A filament printer's hotend needs a small fan beside its heat sink. This part holds that fan. It is squeezed between the arm's bar and the clamp that grips the hotend. Datum: the middle of the clamp's foot, y up.

- Clamp's foot: 48 mm wide, 16 mm high; two M4 screws at x = ±19 go through this part into the bar, which is 20 mm high.
- Fan: 30 x 30 x 10 mm, holes 24 mm apart, blade opening 28 mm, fixed from the clamp's side with M3 screws. There is no room for nuts behind it.
- Fins to cool: y = -9 to -35, their edges 16 mm from this part's face.
- A block at 230 °C stands 14 mm from that face, its top at y = -37.
- The clamp must sit square on the bar.
- One per machine, 500 a year.

A plastic holder, squeezed under the clamp's screws with a hot block 14 mm away, would creep; the clamp needs flat, hard faces on both sides. One flat piece of 3.04 mm aluminium 5052-H32 serves, laser-cut without a bend.

Its upper part follows the clamp's foot, 48 x 16 mm, with 4.5 mm holes at ±19 mm. From there a panel 32 mm wide hangs down to y = -40 behind the fan.

The fan's centre is at y = -24, so its frame covers -9 to -39, level with the fins. With the fan 10 mm thick, 6 mm of air remains in front of them. A 27 mm hole lets the fan draw through the plate.

Since nuts have no room, the four fan holes are tapped M3: 3.04 mm of plate gives six turns of thread. The plate is anodised black.

CAD program (build123d, mm):

```python
"""Fan plate."""

from build123d import *

M4_CLEAR = 4.5
CARRIAGE_PLATE_T = FAN_PLATE_T = TIP_T = 3.04
CLAMP = dict(bore=16, centre=27, tip=17, base=48, foot=8, width=25, thick=16, bolts=38, screw=12.3)  # an SK16
FAN_W = 30
FAN_HOLES = 24
FAN_BORE = 27
FAN_DROP = 24
UP = (Align.CENTER, Align.CENTER, Align.MIN)
Z = Vector(0, 0, 1)


def toward(at, way):
    """A place at a point, with its z along the way."""
    return Location(Plane(at, z_dir=way))


def outline(points, plane=Plane.XY, radius=0):
    with BuildSketch(plane) as sketch:
        with BuildLine():
            Polyline(points, close=True)
        make_face()
        if radius:
            fillet(sketch.vertices(), radius)
    return sketch.sketch


def mirrored(half):
    """The whole of an outline that is symmetric about x = 0."""
    return half + [(-x, y) for x, y in reversed(half) if x]


def hole(at, way, d, depth, lead_in=0):
    with Locations(toward(at, way)):
        Cylinder(d / 2, depth, align=UP, mode=Mode.SUBTRACT)
        if lead_in:
            Cone(d / 2 + lead_in, d / 2, lead_in, align=UP, mode=Mode.SUBTRACT)


FAN_CORNERS = [(x * FAN_HOLES / 2, y * FAN_HOLES / 2 - FAN_DROP) for x in (-1, 1) for y in (-1, 1)]

ear, rim, cheek = CLAMP["base"] / 2, CLAMP["thick"] / 2, FAN_W / 2 + 1
with BuildPart() as part:
    extrude(outline(mirrored([(ear, rim), (ear, -rim), (cheek, -rim), (cheek, -FAN_DROP - cheek)]), radius=2), FAN_PLATE_T, dir=Z)
    hole((0, -FAN_DROP, 0), Z, FAN_BORE, FAN_PLATE_T)
    for side in (-1, 1):
        hole((side * CLAMP["bolts"] / 2, 0, 0), Z, M4_CLEAR, FAN_PLATE_T)
    for x, y in FAN_CORNERS:
        hole((x, y, 0), Z, 3, FAN_PLATE_T)

result = part.part
```
